- Carries the name on the front of an outdoor robot's camera head, where it must stay for the robot's life.
- The place is a flat, painted area of a casting, about 170 mm wide and 50 mm high.
- Behind it is a 4 mm wall, and the inside is sealed to IP55.
- Sun, rain and cleaning with a cloth; no load.
- 200 a year.

Screws would need holes in a sealed 4 mm wall, so the plate is bonded and has none. That leaves a plain rectangle, 70 x 29 mm, which fits within the flat area with room to place it by eye.

1 mm 5052 aluminium stays flat while the adhesive sets and stands little proud of the paint. The corners have a 2 mm radius, so a cleaning cloth doesn't catch and lift them. Laser cutting needs no tool for 200 a year. The plate is tumbled to take off the burr, then anodised against the weather.

A blank plate would miss the name that it is there to carry, so SUBSTATION PATROL ROBOT stands on it in two lines of bold capitals, over 4 mm high. The name keeps within 60 x 19 mm, which leaves at least a 5 mm margin all round. It is engraved 0.3 mm deep, so that there is no ink for sun or cloth to take off, and before tumbling, which then takes the burr off the letters too. The brief doesn't spell the name out: these words say what the robot is, and the lead engineer has to confirm them before the first plate is engraved.

CAD program (CadQuery, mm):

```python
"""Name plate."""

import cadquery as cq

NAME_PLATE = (70, 29)
NAME_PLATE_T = 1
NAME = ("SUBSTATION", "PATROL ROBOT")  # keeps within 60 x 19
LETTER_SIZE, LINE_PITCH, ENGRAVING = 6.5, 9, 0.3

plate = cq.Workplane("XY").rect(*NAME_PLATE).extrude(NAME_PLATE_T).edges("|Z").fillet(2)

# the front; the back is bonded
for line, y in zip(NAME, (LINE_PITCH / 2, -LINE_PITCH / 2)):
    letters = cq.Workplane("XY", origin=(0, 0, NAME_PLATE_T - ENGRAVING)).text(
        line, LETTER_SIZE, ENGRAVING, combine=False, font="Arial", kind="bold"
    )
    middle = letters.val().BoundingBox().center
    plate = plate.cut(letters.translate((-middle.x, y - middle.y, 0)))

result = plate
```
